Link between shoulder and elbow of a SCARA robot; both axes are vertical, 425 mm apart. Heights are from the shoulder gear's output face.

- Shoulder gear, below: 85 mm output, sixteen M4 on 77 mm.
- Bearing journal, above: 20 mm shank, 24 long, shoulder at +48.5, in line with the gear. Round it, a cover: 88 mm pilot 10 deep, six M4 on 103 mm, a 6 mm dowel.
- Elbow gear, above: output face at +24.5, 70 mm, sixteen M3 on 62 mm. Its 90 mm ring turns above +34, and the heads of the ring's screws above +31.
- Crash ring, below: 60 mm across, from −12 to +3, 97 mm from the shoulder toward the elbow; up to 33 kN sideways, on faces 15° off the arm's line; one M5.
- An elbow stop strikes the flanks 54 mm off the centreline, 118 mm before the elbow.
- Sheet cover, under the elbow: four M4, on the centreline 41.5 mm beyond the elbow and 119 mm before it, and 34 mm to each side 45 mm before it.
- Clocking: a 3 mm pin, pressed into the arm, enters each gear's output on its screw circle, midway between two screws.
- Zero marks: a 3 mm pin goes down through the arm into the base, 60 mm from the shoulder's axis and 54° to either side of the line away from the elbow. Notches in the elbow's rim, 100° to each side of the line to the shoulder, meet those of the outer arm.
- Room: −5 to +51 high.
- Tool push: 150 N, 275 mm beyond the elbow.
- 600 a year.

With the elbow bent square, the tool's push twists the arm by 150 x 0.275 = 41 N m. A closed box of about 107 x 46 mm between wall middles, 5 mm thick, then sees under 1 MPa of shear, so in normal work the shape serves stiffness, not strength. A356 sand casting makes that box at 600 a year. Its core is held through a neck into the hub's well and a 50 mm window in the sole.

The arm tapers from 120 mm wide at the shoulder to 104 at the elbow. The journal's bore runs through the hub in line with the 85 mm gear seat. At the elbow the gear sinks into a 93 mm well, and its screws come up from a pocket below.

The crash ring sits in a pocket 7 mm deep, with flanks slanted 15° to meet the blow squarely. There the sole is 13 mm thick, which leaves 6 over the ring.

The model, in FreeCAD:

```python
"""Inner arm.

Heights count from the robot's table, 180 below the shoulder gear's output face.
The shoulder's axis, J1, is at x = 0, and the elbow's, J2, at x = -425.
"""

import math
import FreeCAD as App
import Part
from FreeCAD import Vector

ARM1 = 425
PITCH = {3: 0.5, 4: 0.7, 5: 0.8, 6: 1, 8: 1.25, 10: 1, 12: 1, 16: 1, 27: 1.5, 36: 1.5}
CLEAR = {3: 3.4, 4: 4.5, 5: 5.5, 6: 6.6, 8: 9}
LEAD_IN = 0.5  # chamfer on bores and spigots
FIT, FINE_FIT = 0.04, 0.02  # half the first is taken off the hole for the hub's pressed dowel, and the second off those for the clocking pins
DRAFT, CAST_R = 1.5, 3  # degrees on bosses and in pockets; the radius in cast corners
RUN_OUT = 3
ARM_SOLE, ARM_CREASE, ARM_TOP, ARM_BOSS = 176, 204, 227, 228.5
HUB_R, TIP_R, ARM_BEVEL, BEVEL_RUN = 60, 52, 4, (-135, -94)
ARM_WALL, ARM_ROOM_X, ARM_ROOM_R = 5, (-66, -372), 5  # a closed box between its two hubs
CORE_NECK, CORE_WINDOW_X, CORE_WINDOW_D = (36, 202, 216, 5), -341, 50  # its core is held through the hub's well and the sole
COVER_END_SCREW_X, COVER_SIDE_SCREW, COVER_BOSS = (-466.5, -306), (-380, 34), (12, 15)  # the boss inside the box: diameter and height
HUB_WELL_D, HUB_FLOOR, ELBOW_WELL_D, ELBOW_WELL_FLOOR, ELBOW_POCKET_D, ELBOW_FLOOR = 88, 197, 93, 207, 72, 194.5
GREASE_ROOM = 3
ZERO_ANGLE, ZERO_R, ZERO_D, FLUTE_R, FLUTE_D, FLUTE_FLOOR = 54, 60, 3, 62, 14, 182  # pin holes that set J1's zero
FLUTE_EDGE_R, FLUTE_EDGE_ANGLE = 65, 2.7  # the flute's cutter, set out and to each side, breaks its edges
ZERO_NOTCH, NOTCH_ANGLE, NOTCH_R = 1, 100, (43, 54)  # vee notches in the rims of this arm and the outer one, which line up at J2's zero
CLOCK_PIN = (3, 8)
HUB_COVER_T = 4
HUB_COVER_PCD = 103
HUB_PIN = (6, 12)
JOURNAL_BOSS_D = 40
JOURNAL_SHANK = (20, 24)
CRUSH_R = 97
CRUSH_RING = (40, 60, 15)
CRUSH_SUNK = 7
CRUSH_POCKET, CRUSH_SLANT, CRUSH_PLAY = (70, 20), 15, 0.15  # length and corner; each flank is parallel to the stop lug on the robot's base that meets the ring's other side
CRUSH_BOSS_D = 16
CRUSH_SCREW = 5
THICK_SOLE, THICK_SOLE_X = 189, (-138, -165)  # the sole's top over the pocket, and its run-out
J1_REDUCER = dict(ring=110, ring_l=24, ring_pcd=102, ring_screw=4, out=85, length=34, out_pcd=77, out_screw=4, out_thread=20, cavity=62, seal=66, ring_seal=90)
J2_REDUCER = dict(ring=90, ring_l=19, ring_pcd=84, ring_screw=3, out=70, length=28.5, out_pcd=62, out_screw=3, out_thread=11, cavity=50, seal=53, ring_seal=74)
OUT_SCREWS = 16
ADAPTER_T, J1_SEAT, J2_SEAT = 13, 133, 233  # from a motor's face to its reducer
J1_REDUCER_Z = J1_SEAT + ADAPTER_T
J1_OUT, J2_OUT = J1_REDUCER_Z + J1_REDUCER["length"], J2_SEAT - J2_REDUCER["length"]


def ring(pcd, count, start=0, about=(0, 0)):
    return at_angles(pcd, [start + 360 * k / count for k in range(count)], about)


def at_angles(pcd, angles, about=(0, 0)):
    return [(about[0] + pcd / 2 * math.cos(math.radians(a)), about[1] + pcd / 2 * math.sin(math.radians(a))) for a in angles]


def both(*points):
    return [(x, side * y) for x, y in points for side in (1, -1)]


def arm_w(x):
    return HUB_R + (HUB_R - TIP_R) * x / ARM1


def lean(height, degrees=DRAFT):
    return height * math.tan(math.radians(degrees))


ORIGIN = [(0, 0)]
ELBOW = (-ARM1, 0)
ZERO_PINS, FLUTES = at_angles(2 * ZERO_R, (ZERO_ANGLE, -ZERO_ANGLE)), at_angles(2 * FLUTE_R, (ZERO_ANGLE, -ZERO_ANGLE))
FLUTE_EDGES = both(*at_angles(2 * FLUTE_EDGE_R, (ZERO_ANGLE - FLUTE_EDGE_ANGLE, ZERO_ANGLE + FLUTE_EDGE_ANGLE)))
J1_OUTPUT = ring(J1_REDUCER["out_pcd"], OUT_SCREWS)
J2_OUTPUT = ring(J2_REDUCER["out_pcd"], OUT_SCREWS, about=ELBOW)
CLOCK_ANGLE = 180 / OUT_SCREWS
J1_CLOCK, J2_CLOCK = at_angles(J1_REDUCER["out_pcd"], [CLOCK_ANGLE]), at_angles(J2_REDUCER["out_pcd"], [-CLOCK_ANGLE], ELBOW)
HUB_COVER_SCREWS, HUB_PINS = ring(HUB_COVER_PCD, 6, 30), ring(HUB_COVER_PCD, 1)
CRUSH_AT = (-CRUSH_R, 0)
ARM_COVER_SCREWS = [*[(x, 0) for x in COVER_END_SCREW_X], *both(COVER_SIDE_SCREW)]


def discs(d, z0, z1, at=ORIGIN):
    low, high = sorted((z0, z1))
    return [Part.makeCylinder(d / 2, high - low, Vector(x, y, low)) for x, y in at]


def cones(r0, z0, r1, z1, at=ORIGIN, seam=0):
    """Upright cones from radius r0 at z0 to r1 at z1, with their seam at an angle."""
    (low, r_low), (high, r_high) = sorted(((z0, r0), (z1, r1)))
    return [
        Part.makeCone(r_low, r_high, high - low, Vector(x, y, low)).rotated(Vector(x, y, 0), Vector(0, 0, 1), seam)
        for x, y in at
    ]


def seat(d, mouth, floor, at=ORIGIN, seam=0):
    """A bore with a lead-in at its mouth."""
    way = math.copysign(LEAD_IN, floor - mouth)
    return cones(d / 2 + LEAD_IN, mouth, d / 2, mouth + way, at, seam) + discs(d, mouth + way, floor, at)


def tapped(size, mouth, depth, run_out=RUN_OUT, at=ORIGIN):
    """A blind thread at its major diameter, drilled some pitches deeper."""
    end = mouth + depth
    floor = end + math.copysign(run_out * PITCH[size], depth)
    return discs(size, mouth, end, at) + discs(size - PITCH[size], end, floor, at)


def boss(d, tip, root, draft=DRAFT, at=ORIGIN, seam=0):
    """A drafted round boss, d across at its tip."""
    return cones(d / 2, tip, d / 2 + lean(abs(root - tip), draft), root, at, seam)


def rounded(points, radii):
    """A closed polygon with a radius in each corner, as a wire."""
    corners = []
    for k, (p, r) in enumerate(zip(points, radii)):
        u = (points[k - 1] - p).normalize()
        v = (points[(k + 1) % len(points)] - p).normalize()
        half = u.getAngle(v) / 2
        reach = r / math.tan(half)
        corners.append((p + u * reach, p + (u + v).normalize() * (r / math.sin(half) - r), p + v * reach))
    edges = []
    for k, (start, middle, end) in enumerate(corners):
        edges.append(Part.LineSegment(corners[k - 1][2], start).toShape())
        if radii[k]:
            edges.append(Part.Arc(start, middle, end).toShape())
    return Part.Wire(edges)


def mirrored(*half):
    return [*((x, -y) for x, y in half), *half[::-1]]


def zero_notches(about=(0, 0)):
    return [[at_angles(2 * r, [side * NOTCH_ANGLE], about)[0] for r in NOTCH_R] for side in (1, -1)]


def vee(start, end, face):
    """A notch of 90 degrees in a level face."""
    middle = Vector(*start, face)
    way = Vector(*end, face) - middle
    up = Vector(0, 0, ZERO_NOTCH)
    side = up.cross(way).normalize() * ZERO_NOTCH
    section = Part.makePolygon([middle + up, middle + side, middle - up, middle - side, middle + up])
    return Part.Face(section).extrude(way)


def arm_plan(z, inward):
    hub, tip = HUB_R - inward, TIP_R - inward
    return Part.Wire([
        Part.Arc(Vector(0, -hub, z), Vector(hub, 0, z), Vector(0, hub, z)).toShape(),
        Part.LineSegment(Vector(0, hub, z), Vector(-ARM1, tip, z)).toShape(),
        Part.Arc(Vector(-ARM1, tip, z), Vector(-ARM1 - tip, 0, z), Vector(-ARM1, -tip, z)).toShape(),
        Part.LineSegment(Vector(-ARM1, -tip, z), Vector(0, -hub, z)).toShape(),
    ])


def bevel_plan(z):
    """The bevel under the crease, which runs out before the hub."""
    inward = lean(ARM_TOP - ARM_CREASE, 1) + ARM_BEVEL * (ARM_CREASE - z) / (ARM_CREASE - ARM_SOLE)
    (start, end), tip = BEVEL_RUN, TIP_R - inward
    flare = (arm_w(end) - arm_w(start) + ARM_BEVEL) / (end - start)
    half = [(-ARM1, tip), (start, arm_w(start) - inward), (2 * HUB_R, arm_w(start) - inward + flare * (2 * HUB_R - start))]
    sides = Part.makePolygon([Vector(x, y, z) for x, y in mirrored(*half)])
    end_arc = Part.Arc(Vector(-ARM1, tip, z), Vector(-ARM1 - tip, 0, z), Vector(-ARM1, -tip, z)).toShape()
    return Part.Wire([*sides.Edges, end_arc])


def arm_skin(sole=ARM_SOLE, top=ARM_BOSS):
    skin = Part.makeLoft([arm_plan(sole, lean(ARM_TOP - sole, 1)), arm_plan(ARM_TOP, 0)], True)
    skin = skin.common(Part.makeLoft([bevel_plan(sole), bevel_plan(ARM_TOP)], True))
    skin = skin.fuse(boss(2 * HUB_R - 2, top, ARM_TOP - 1, seam=ZERO_ANGLE))
    skin = skin.fuse(boss(2 * TIP_R - 2, top, ARM_TOP - 1, at=[ELBOW]))
    # lugs for the zero pins
    lugs = at_angles(2 * (HUB_R - 2), (ZERO_ANGLE, -ZERO_ANGLE))
    skin = skin.fuse(boss(FLUTE_D - 3, sole, ARM_TOP, draft=1, at=lugs, seam=180))
    return skin.removeSplitter()


def arm_room(sole=ARM_SOLE):
    """The hollow of the box, with the neck and the window that hold its core."""
    floor, roof, (boss_d, boss_h) = ARM_SOLE + ARM_WALL, ARM_TOP - ARM_WALL, COVER_BOSS
    sections = []
    for x, low in ((ARM_ROOM_X[0], THICK_SOLE), (THICK_SOLE_X[0], THICK_SOLE), (THICK_SOLE_X[1], floor), (ARM_ROOM_X[1], floor)):
        half, bevel = arm_w(x) - ARM_WALL - lean(ARM_TOP - ARM_CREASE, 1), ARM_BEVEL * (ARM_CREASE - low) / (ARM_CREASE - floor)
        outline = mirrored((low, half - bevel), (ARM_CREASE, half), (roof, half))
        sections.append(rounded([Vector(x, y, z) for z, y in outline], [0 if z == ARM_CREASE else ARM_ROOM_R for z, y in outline]))
    room = Part.makeLoft(sections, True, True)
    ends = [e for e in room.Edges if any(abs(e.CenterOfMass.x - x) < 0.01 for x in ARM_ROOM_X)]
    room = room.makeFillet(CAST_R, ends)
    room = room.cut(boss(boss_d, ARM_SOLE + boss_h, floor, at=[(COVER_END_SCREW_X[1], 0)]))
    room = room.fuse(discs(CORE_WINDOW_D, sole, floor, at=[(CORE_WINDOW_X, 0)]))
    width, low, high, radius = CORE_NECK
    neck = rounded([Vector(ARM_ROOM_X[0], y, z) for z, y in mirrored((low, width / 2), (high, width / 2))], [radius] * 4)
    length = -ARM_ROOM_X[0] - (HUB_WELL_D + JOURNAL_BOSS_D) / 4
    return room.fuse(Part.Face(neck).extrude(Vector(length, 0, 0)))


def crush_pocket():
    """Its flanks close in toward the elbow; its ends leave the ring room to spread."""
    (length, corner), slant = CRUSH_POCKET, math.radians(CRUSH_SLANT)
    half = (CRUSH_RING[1] / 2 + CRUSH_PLAY) / math.cos(slant)
    outline = mirrored(*[(x - CRUSH_R, half + x * math.tan(slant)) for x in (-length / 2, length / 2)])
    pocket = rounded([Vector(x, y, ARM_SOLE) for x, y in outline], [corner] * 4)
    return Part.Face(pocket).extrude(Vector(0, 0, CRUSH_SUNK))


arm = arm_skin()
arm = arm.cut(arm_room())
# shoulder: the reducer's output from below; its screws, the journal and the hub cover from above
arm = arm.cut(seat(J1_REDUCER["out"], ARM_SOLE, J1_OUT))
arm = arm.cut(discs(J1_REDUCER["cavity"], J1_OUT, J1_OUT + GREASE_ROOM))
arm = arm.cut(seat(HUB_WELL_D, ARM_BOSS, HUB_FLOOR))
arm = arm.fuse(discs(JOURNAL_BOSS_D, HUB_FLOOR, ARM_BOSS))
arm = arm.cut(seat(JOURNAL_SHANK[0], ARM_BOSS, J1_OUT))
arm = arm.cut(discs(CLEAR[J1_REDUCER["out_screw"]], J1_OUT, HUB_FLOOR, at=J1_OUTPUT))
arm = arm.cut(discs(CLOCK_PIN[0] - FINE_FIT, J1_OUT, J1_OUT + CLOCK_PIN[1] / 2, at=J1_CLOCK))
arm = arm.cut(tapped(4, ARM_BOSS, -10, at=HUB_COVER_SCREWS))
arm = arm.cut(discs(HUB_PIN[0] - FIT / 2, ARM_BOSS + HUB_COVER_T - HUB_PIN[1], ARM_BOSS, at=HUB_PINS))
arm = arm.cut(discs(FLUTE_D, FLUTE_FLOOR, ARM_BOSS, at=FLUTES + FLUTE_EDGES))
arm = arm.cut(discs(ZERO_D, ARM_SOLE, FLUTE_FLOOR, at=ZERO_PINS))
# the crush ring, from below
arm = arm.cut(crush_pocket())
arm = arm.fuse(discs(CRUSH_BOSS_D, ARM_SOLE, ARM_SOLE + CRUSH_SUNK, at=[CRUSH_AT]))
arm = arm.cut(discs(CRUSH_SCREW, ARM_SOLE, THICK_SOLE, at=[CRUSH_AT]))
# elbow: the reducer from above, its screws from below
arm = arm.cut(seat(ELBOW_WELL_D, ARM_BOSS, ELBOW_WELL_FLOOR, at=[ELBOW], seam=NOTCH_ANGLE))
arm = arm.cut(seat(J2_REDUCER["out"], ELBOW_WELL_FLOOR, J2_OUT, at=[ELBOW]))
arm = arm.cut(discs(J2_REDUCER["cavity"], J2_OUT - GREASE_ROOM, J2_OUT, at=[ELBOW]))
arm = arm.cut(discs(ELBOW_POCKET_D, ARM_SOLE, ELBOW_FLOOR, at=[ELBOW]))
arm = arm.cut(discs(CLEAR[J2_REDUCER["out_screw"]], ELBOW_FLOOR, J2_OUT, at=J2_OUTPUT))
arm = arm.cut(discs(CLOCK_PIN[0] - FINE_FIT, J2_OUT - CLOCK_PIN[1] / 2, J2_OUT, at=J2_CLOCK))
for ends in zero_notches(ELBOW):
    arm = arm.cut(vee(*ends, ARM_BOSS))
arm = arm.cut(tapped(4, ARM_SOLE, 10, at=ARM_COVER_SCREWS))

result = arm.removeSplitter()
Part.show(result)
```
